Leaning on this lever drives the plunger of a hand press. Datum: the cup's axis at table height, x toward the grip; positions are with the press closed.

- Turn on a 5 mm pin at x = -80, z = 85.5, in the spaces from 7.4 to 11 mm either side of the middle plane. Clear a 7.5 mm radius cover there.
- Open 104° and then lie flat on a steel face about 5 mm wide, 7.8 mm below the pin's axis and sloping 42° down toward the cup.
- Seat a steel yoke, 42 × 16.4 mm, at z = 136, centred on x = -2.5, with 3.5 mm tapping screws 16 mm either side. It pushes up with 568 N. A post rises through it to z = 139.
- Take 200 N down at x = 140.
- Clear a rim at z = 105, 52.3 mm in radius.
- Keep the underside above z = 122 at x = 91, for fingers.
- Dishwasher; no trapped water.
- 100,000 a year.

The greatest moment is at the yoke's seat nearer the grip, x = 13.5: 200 N × 126.5 mm = 25 N m. The lever is about 30 mm deep there and slims toward the grip. Treated as a channel 30 mm wide and 18 mm deep, the section at x = 90 sees 10 N m and about 22 MPa. Glass-filled nylon with a 3 mm wall bears that easily.

It is one moulding, parted along its lower edge and cored from below, with a side pin for each eye. The open underside cannot hold water when the press stands closed. At 104° the lever leans 14° past upright and its ribs slope down into the hollow: the one at x = 55, 21 mm deep, then holds water 5 mm deep. Closing the lever pours it out, so the press must be left to dry closed. Six 2.2 mm ribs tie the sides together.

Two bosses, 7.4 mm across, meet the yoke at z = 136 and take its push directly, so the screws only hold it up. Between them the hollow leaves room for the post.

At the hinge the nose splits into two eyes, each 3.3 mm thick: 184 N on each is 11 MPa. The nose is cut flat to lie on the stop.

CAD program (FreeCAD, mm):

```python
"""Lever."""

import FreeCAD as App
import Part
from FreeCAD import Vector
from math import acos, cos, degrees, radians, sin, tan

HINGE, PIVOT = (-80, 85.5), (-2.5, 115)
MOULDED_HOLE, SIDE_PLAY = 5.2, 0.2
STEM_W = 13
YOKE_T, YOKE_L, YOKE_Z = 1.5, 42, 136
YOKE_HALF = STEM_W / 2 + SIDE_PLAY + YOKE_T
YOKE_SCREWS = (-16, 16)
OPEN = 104
LEVER_WALL = 3
LEVER_ROWS = [(-66, 74, -95, 83, 14.6), (-59.5, 93, -90, 109, 14.8), (-47.5, 109, -72, 130.5, 15.6), (-29.5, 117, -45.5, 145.5, 16.7),
              (-10, 121, -17, 153.5, 17.3), (10, 123.5, 8, 156.2, 17.5), (30, 125.5, 30, 156.2, 17.4), (50, 127, 50, 154.2, 17),
              (70, 128.5, 69.5, 151.3, 16.2), (90, 131, 89, 150.8, 15.2), (110, 134, 108.5, 153, 14.1), (130, 137.8, 128.3, 156.2, 13),
              (150.5, 141.8, 148, 159.6, 11.8), (171, 146, 167.5, 163, 10.6)]
LEVER_BELLY = [(-68, 94.3), (-66, 103), (-60.5, 110.5), (-51, 115), (-35, 119), (-7, 123.5), (25, 127), (75, 130.8), (125, 138.3), (180, 149.8)]
LEVER_RIBS = [(-68, 104), *[(PIVOT[0] + x, 130) for x in YOKE_SCREWS], (55, 135), (95, 138), (132, 143)]  # x, z; the first closes the nose
RIB_T, DRAFT = 2.2, 0.7
BOSS_D, PILOT_D = 7.4, 2.8
EYE_R, EYE_Y = 5.5, (7.6, 10.9)  # the nose ends in two eyes, between the hinge bracket and the lug
EYE_GUSSET = 147  # each eye's front slopes up to the nose's tip, and ties it to the pin at the open stop
NOSE_X = -89.7  # the nose's tip is solid up to here
LUG_R = 7.5
LUG_FALL = 42
LEVER_GAP = 0.5
STOP_R = LUG_R + 0.3
NOSE_STOP = 270 - LUG_FALL - OPEN


def polar(centre, r, angle):
    return centre[0] + r * cos(radians(angle)), centre[1] + r * sin(radians(angle))


def at(x, z):
    return Vector(x, 0, z)


def slab(edges, half):
    """An outline in the XZ plane, made solid by half to either side."""
    face = Part.Face(Part.Wire(edges))
    face.translate(Vector(0, -half, 0))
    return face.extrude(Vector(0, 2 * half, 0))


def arch(w, h, base, full=0.9):
    """An arch from side to side; full is 0.5 for an ellipse and 1 for a slightly squarer one."""
    side = [(w, base), (0.97 * w, base + 0.68 * (h - base)), (full * w, base + 1.26 * (h - base))]
    return [*side, *[(-y, z) for y, z in reversed(side)]]


def lever_loft(wall=0):
    sections = []
    for x0, z0, x1, z1, w in LEVER_ROWS:
        foot = at(x0, z0)
        up = at(x1, z1) - foot
        h = up.Length
        up.normalize()
        points = [foot + up * z + Vector(0, y, 0) for y, z in arch(w - wall, h - wall, -wall / 3)]
        curve = Part.BezierCurve()
        curve.setPoles(points)
        sections.append(Part.Wire([curve.toShape(), Part.makeLine(points[-1], points[0])]))
    return Part.makeLoft(sections, True, False, False, 8)


def lever_outside():
    loft = lever_loft()
    end = max(loft.Faces, key=lambda face: face.CenterOfMass.x)
    crown = max(end.Edges, key=lambda edge: edge.CenterOfMass.z)
    return loft.makeFillet(1.5, [crown])


def above_belly():
    """All that lies above the lever's lower edge."""
    r = LUG_R + LEVER_GAP
    nose_end = NOSE_STOP + degrees(acos(STOP_R / r))
    far = polar(polar(HINGE, STOP_R, NOSE_STOP), 50, NOSE_STOP + 90)
    belly = Part.BSplineCurve()
    belly.interpolate([at(*p) for p in LEVER_BELLY])
    arc_start, arc_end = at(*polar(HINGE, r, nose_end)), at(*polar(HINGE, r, 90))
    around = Part.makePolygon([
        at(*LEVER_BELLY[-1]),
        at(200, LEVER_BELLY[-1][1]),
        at(200, 190),
        at(far[0], 190),
        at(*far),
        arc_start,
    ])
    arc = Part.Arc(arc_start, at(*polar(HINGE, r, (90 + nose_end) / 2)), arc_end)
    closing = Part.makeLine(arc_end, at(*LEVER_BELLY[0]))
    return slab([belly.toShape(), *around.Edges, arc.toShape(), closing], 50)


def cross_wall(x0, x1, z):
    """A wall across the lever, x0 to x1 thick at height z, with draft."""
    lean = tan(radians(DRAFT))
    corners = [(x0 + 30 * lean, z - 30), (x1 - 30 * lean, z - 30), (x1 + 50 * lean, z + 50), (x0 - 50 * lean, z + 50)]
    return slab(Part.makePolygon([at(*p) for p in [*corners, corners[0]]]).Edges, 25)


def nose_cheeks(outside):
    """Two drafted wedges beside the hinge bracket, rounded about the pin."""
    back, lean = 90 - DRAFT, tan(radians(DRAFT))
    middle = (EYE_GUSSET + back) / 2
    tip = polar(HINGE, -EYE_R / sin(radians(EYE_GUSSET - back) / 2), middle)
    back_top, front_top = at(*polar(tip, 70, back)), at(*polar(tip, 70, EYE_GUSSET))
    arc_start, arc_end = at(*polar(HINGE, EYE_R, back - 90)), at(*polar(HINGE, EYE_R, EYE_GUSSET + 90))
    wedge = slab([
        Part.makeLine(back_top, arc_start),
        Part.Arc(arc_start, at(*polar(HINGE, EYE_R, middle + 180)), arc_end).toShape(),
        Part.makeLine(arc_end, front_top),
        Part.makeLine(front_top, back_top),
    ], 25)
    corners = [Vector(0, y + side * up * lean, HINGE[1] + up)
               for y, side, up in ((EYE_Y[0], -1, 60), (EYE_Y[0], -1, -10), (outside, 1, -10), (outside, 1, 60))]
    cheek = Part.Face(Part.makePolygon([*corners, corners[0]])).extrude(Vector(-120, 0, 0))
    return cheek.fuse(cheek.mirror(Vector(0, 0, 0), Vector(0, 1, 0))).common(wedge)


def lever_room():
    """The hollow under the lever: wide bays between its ribs, and two bosses for the yoke."""
    lean = tan(radians(DRAFT))
    tip = LEVER_ROWS[-1][2] - 1
    walls = [cross_wall(tip, tip + 12, 150), cross_wall(NOSE_X - 12, NOSE_X, 90)]
    for x, z in LEVER_RIBS:
        walls.append(cross_wall(x - RIB_T / 2, x + RIB_T / 2, z))
    frame = nose_cheeks(20).multiFuse(walls)

    x = PIVOT[0] - YOKE_L / 2 - 1
    low = YOKE_HALF + 40 * lean
    corners = [Vector(x, y, z) for y, z in ((-YOKE_HALF, YOKE_Z), (YOKE_HALF, YOKE_Z), (low, YOKE_Z - 40), (-low, YOKE_Z - 40))]
    yoke = Part.Face(Part.makePolygon([*corners, corners[0]])).extrude(Vector(YOKE_L + 2, 0, 0))
    frame = frame.cut(yoke)

    up = Vector(0, 0, 1)
    screws = [Vector(PIVOT[0] + x, 0, YOKE_Z) for x in YOKE_SCREWS]
    # turned so that each boss has its seam inside the rib
    bosses = [Part.makeCone(BOSS_D / 2, BOSS_D / 2 + 25 * lean, 25, p, up).rotated(p, up, 90) for p in screws]
    pilots = [Part.makeCone(PILOT_D / 2, PILOT_D / 2 - 25 * lean, 25, p, up) for p in screws]
    frame = frame.multiFuse(bosses).cut(pilots)
    return lever_loft(LEVER_WALL).cut(frame)


pin_hole = Part.makeCylinder(MOULDED_HOLE / 2, 40, Vector(HINGE[0], -20, HINGE[1]), Vector(0, 1, 0))

result = (
    lever_outside()
    .common(above_belly().fuse(nose_cheeks(EYE_Y[1])))
    .cut(lever_room())
    .cut(pin_hole)
    .removeSplitter()
)
Part.show(result)
```
